Design the endless track for a 155 kg radio-controlled carrier that skid-steers on grass and gravel in all weathers.

Across the track, measure from its centreline. Three wheels, 110 mm in diameter and 50 mm wide, have their axles 108 mm above the floor. Each has a groove in the middle, 17 mm deep, 12 mm wide at the mouth and 8 at the floor. The sprocket is 50 mm wide, with ten teeth on a pitch radius of 103.5 mm and its axle 125.5 mm up. Its teeth, 34.5 mm thick with parallel flanks, stand in two rows, 17 to 25 mm either side of centre, with a tip diameter of 194. The rows' inner faces open to 18.5 mm at the tips. Between the rows is a drum of 145 mm diameter with the same groove. The front wheel is the idler. Behind its axle, the other wheels' axles lie at 127 and 252 mm and the sprocket's at 481.

The path along the pitch line is 1,560 mm. Keep to 160 mm wide. Peak pull is 531 N, and skid turns push sideways with 300 N at a wheel. 800 a year.

Natural rubber is press-moulded as an endless loop, 150 mm wide with 24 pitches of 65 mm. A 1 mm aramid ply on the pitch line carries the pull.

The wheels roll on a central spine, 32 mm wide to pass between the tooth rows. At 26 mm high it lifts them 10 mm over the 16 mm drive lugs. If one pair of lugs took the whole pull on its full faces, the teeth, 7 mm wide on average there, would press on it with about 531 / (2 x 7 x 14.5) = 2.6 MPa. The lugs' flanks lean 29 degrees and the teeth's only 18, so the tooth tips bear first, near the lugs' roots, and press harder than that there.

The spine is notched into three cogs a pitch. Round an idler their tops close to 21.7 x 55 / 86 = 13.9 mm spacing, and each top is 12 mm long, so they don't touch. Horns 15 mm high on two of the three run in the grooves with 1 mm of play each side. Fins 52 mm apart reach 10 mm up the wheels' sides as a second guide. Outside are chevron lugs 19 mm high.

CAD program (CadQuery, mm):

```python
"""Track. Endless rubber track 150 x 65 x 24, as it lies on the wheels, with the room for its cord."""

from math import atan2, cos, degrees, pi, radians, sin, tan
import cadquery as cq

LEFT, RIGHT = 1, -1
SIDES = (LEFT, RIGHT)
TRACK_WIDTH = 150
TRACK_PITCH = 65
TRACK_PITCHES = 24
BELT, BELT_INNER = 8, 5  # thickness, and its share inside the pitch line
BELT_OUTER = BELT - BELT_INNER
CORD, CORD_WIDTH = 1, 140  # the ply on the pitch line that carries the pull
CORD_GRIP = (8, 4, 2.6)  # marks in the belt's edges where the mould holds the ply
LUG_HEIGHT, LUG_FLANK, NIB_HEIGHT, NIB_WIDTH = 19, 14, 0.8, 1.5
FIRST_PITCH = 49  # from the top of the idler to the first pair of fins
CHEVRON = ((0, 19, 9), (8, 18, 9), (15, 15, 9), (32, 7, 9), (44, 2, 7), (47, 0, 6), (51, -1, 10), (75, -6, 9))  # across, along, top width
CHEVRON_NIBS = (0, 15, 32, 51, 74)
SMALL_LUG = ((0, -10, 6), (9, -11, 6), (16, -16, 6))
RIB_HEIGHT, RIB_ROOT, RIB_TOP, RIB_FROM, RIB_TO = 1, 4.5, 2, 30, 67
RIB_STATIONS = (19, 26, 33, 40, 47)
EDGE_BAND = 6
FIN_THICKNESS, FIN_TIP, FIN_HEIGHT, FIN_GAP, FIN_REACH = 9, 4.5, 36, 52, 68
SPINE_WIDTH, SPINE_HEIGHT = 32, 26  # the path that the wheels roll on
COGS, COG_ROOT, COG_TOP = 3, 16, 12  # the spine is notched into three cogs a pitch, so that it bends round the idler
HORN_HEIGHT, HORN_ROOT, HORN_TIP, HORN_LENGTH = 15, 10, 6, 8  # the cogs between the fins have horns, which run in the wheels' groove
DRIVE_HEIGHT, DRIVE_ROOT, DRIVE_TOP = 16, 25, 7  # a drive lug between the spine and each fin
WHEEL_D = 110
IDLER_Y, ROAD_WHEEL_YS = -234, (-107, 18)
AXLE_Z = LUG_HEIGHT + BELT + SPINE_HEIGHT + WHEEL_D / 2
TEETH, SPROCKET_Y = 10, 247
PITCH_RADIUS = TEETH * TRACK_PITCH / (2 * pi)
SPROCKET_Z = LUG_HEIGHT + BELT_OUTER + PITCH_RADIUS
IDLER_RADIUS = WHEEL_D / 2 + SPINE_HEIGHT + BELT_INNER
SAG_RUN, SAG_DROP = SPROCKET_Y - ROAD_WHEEL_YS[1], AXLE_Z + IDLER_RADIUS - SPROCKET_Z
SAG_RADIUS = (SAG_RUN**2 + SAG_DROP**2 - PITCH_RADIUS**2) / (2 * (PITCH_RADIUS - SAG_DROP))
SAG_ANGLE = atan2(SAG_RUN, SAG_RADIUS + SAG_DROP)
RUN = (  # length and curvature: round the idler, along the ground, round the sprocket, the sag, over the wheels
    (pi * IDLER_RADIUS, 1 / IDLER_RADIUS),
    (SPROCKET_Y - IDLER_Y, 0),
    ((pi + SAG_ANGLE) * PITCH_RADIUS, 1 / PITCH_RADIUS),
    (SAG_ANGLE * SAG_RADIUS, -1 / SAG_RADIUS),
    (ROAD_WHEEL_YS[1] - IDLER_Y, 0),
)
TRACK_LENGTH = sum(length for length, _ in RUN)
PITCHES = [FIRST_PITCH + k * TRACK_LENGTH / TRACK_PITCHES for k in range(TRACK_PITCHES)]


def station(distance):
    """The frame on the pitch line, so far on from the top of the idler: x across, y with the belt, z inward."""
    y, z, heading, left = IDLER_Y, AXLE_Z + IDLER_RADIUS, pi, distance % TRACK_LENGTH
    for length, bend in RUN:
        step = min(length, left)
        turned = heading + bend * step
        y += (sin(turned) - sin(heading)) / bend if bend else step * cos(heading)
        z += (cos(heading) - cos(turned)) / bend if bend else step * sin(heading)
        heading, left = turned, left - step
    return cq.Location((0, y, z), (degrees(heading), 0, 0))


def on_belt(distance, across, along, inward):
    return (station(distance) * cq.Location((across, along, inward))).toTuple()[0]


def loop_face(inward, x):
    """The outline that runs so far inward of the pitch line, at x, ready to extrude."""
    start = 0
    line = cq.Workplane("YZ", origin=(x, 0, 0)).moveTo(*on_belt(0, 0, 0, inward)[1:])
    for length, bend in RUN:
        middle, last = (on_belt(start + share * length, 0, 0, inward)[1:] for share in (0.5, 1))
        line = line.threePointArc(middle, last) if bend else line.lineTo(*last)
        start += length
    return line.close()


def trapezoid(distance, across, top, root, z_top, z_root):
    corners = ((-root / 2, z_root), (root / 2, z_root), (top / 2, z_top), (-top / 2, z_top))
    return cq.Wire.makePolygon([cq.Vector(*on_belt(distance, across, along, inward)) for along, inward in corners], close=True)


def tread_lug(distance, rows):
    """A lug lofted from edge to edge through its sections, each square to the belt."""
    crown, sunk = -BELT_OUTER - LUG_HEIGHT + NIB_HEIGHT, -1
    flare = 2 * (sunk - crown) * tan(radians(LUG_FLANK))
    both = [(-across, along, top) for across, along, top in reversed(rows[1:])] + list(rows)
    sections = [trapezoid(distance + along, across, top, top + flare, crown, sunk) for across, along, top in both]
    return cq.Solid.makeLoft(sections, True)


def make_cog(horned):
    """One cog of the spine, standing on the pitch line."""
    top = BELT_INNER + SPINE_HEIGHT
    cog = (
        cq.Workplane("YZ", origin=(-SPINE_WIDTH / 2, 0, 0))
        .polyline([(-COG_ROOT / 2, 2), (COG_ROOT / 2, 2), (COG_TOP / 2, top), (-COG_TOP / 2, top)])
        .close()
        .extrude(SPINE_WIDTH)
    )
    if horned:
        horn = (
            cq.Workplane("XY", origin=(0, 0, top))
            .rect(HORN_ROOT, COG_TOP)
            .workplane(offset=HORN_HEIGHT)
            .rect(HORN_TIP, HORN_LENGTH)
            .loft(ruled=True)
        )
        cog = cog.union(horn)
    return cog


def make_drive_block():
    """The first cog of a pitch with its two drive lugs and guide fins, standing on the pitch line."""
    top, tip = BELT_INNER + DRIVE_HEIGHT, BELT_INNER + FIN_HEIGHT
    outline = (
        cq.Workplane("XZ", origin=(0, FIN_THICKNESS, 0))
        .polyline([(FIN_GAP / 2, 2), (FIN_REACH, 2), (FIN_REACH, BELT_INNER + 1), (FIN_GAP / 2 + 2.5, tip), (FIN_GAP / 2 + 1, tip), (FIN_GAP / 2, top)])
        .close()
        .extrude(2 * FIN_THICKNESS)
    )
    fins = (
        cq.Workplane("YZ", origin=(-FIN_REACH, 0, 0))
        .polyline([(-FIN_THICKNESS / 2, 2), (FIN_THICKNESS / 2, 2), (FIN_TIP / 2, tip), (-FIN_TIP / 2, tip)])
        .close()
        .extrude(2 * FIN_REACH)
        .intersect(outline)
        .mirror("YZ", union=True)
    )
    corners = [(DRIVE_ROOT / 2, 2), (DRIVE_ROOT / 2, BELT_INNER - 0.2), (DRIVE_TOP / 2, top)]
    drive_lugs = (
        cq.Workplane("YZ", origin=(-FIN_GAP / 2, 0, 0))
        .polyline(corners + [(-y, z) for y, z in reversed(corners)])
        .close()
        .extrude(FIN_GAP)
    )
    return drive_lugs.union(fins).union(make_cog(horned=False))


def make_track_cord():
    outer = loop_face(-CORD / 2, -CORD_WIDTH / 2).extrude(CORD_WIDTH)
    return outer.cut(loop_face(CORD / 2, -CORD_WIDTH).extrude(2 * CORD_WIDTH))


block, cog, cord, ground = make_drive_block().val(), make_cog(horned=True).val(), make_track_cord(), -BELT_OUTER - LUG_HEIGHT

track = loop_face(-BELT_OUTER, -TRACK_WIDTH / 2).extrude(TRACK_WIDTH)
for side in SIDES:
    track = track.union(loop_face(-BELT_OUTER - RIB_HEIGHT, side * TRACK_WIDTH / 2).extrude(-side * EDGE_BAND))
track = track.cut(loop_face(BELT_INNER, -TRACK_WIDTH).extrude(2 * TRACK_WIDTH))

features = []
for pitch in PITCHES:
    features += [block.moved(station(pitch)), tread_lug(pitch, CHEVRON), tread_lug(pitch, SMALL_LUG)]
    features += [cog.moved(station(pitch + k * TRACK_PITCH / COGS)) for k in range(1, COGS)]
    for along in RIB_STATIONS:
        for side in SIDES:
            rib = trapezoid(pitch + along, side * RIB_FROM, RIB_TOP, RIB_ROOT, -BELT_OUTER - RIB_HEIGHT, -BELT_OUTER + 0.3)
            features.append(cq.Solid.extrudeLinear(rib, [], cq.Vector(side * (RIB_TO - RIB_FROM), 0, 0)))
    for across in {side * across for across in CHEVRON_NIBS for side in SIDES}:
        _, along, top = min(CHEVRON, key=lambda row: abs(row[0] - abs(across)))
        nib = trapezoid(pitch + along, across - NIB_WIDTH / 2, top - 2, top - 1.5, ground, ground + 2)
        features.append(cq.Solid.extrudeLinear(nib, [], cq.Vector(NIB_WIDTH, 0, 0)))
track = track.union(cq.Workplane().newObject(features))

track = track.cut(cord)
grip = cq.Workplane().box(*CORD_GRIP).val()
grips = [
    grip.moved(station(pitch) * cq.Location((side * (TRACK_WIDTH - CORD_GRIP[0]) / 2, 0, 0)))
    for pitch in PITCHES[::2]
    for side in SIDES
]
track = track.cut(cq.Workplane().newObject(grips))

result = track
```
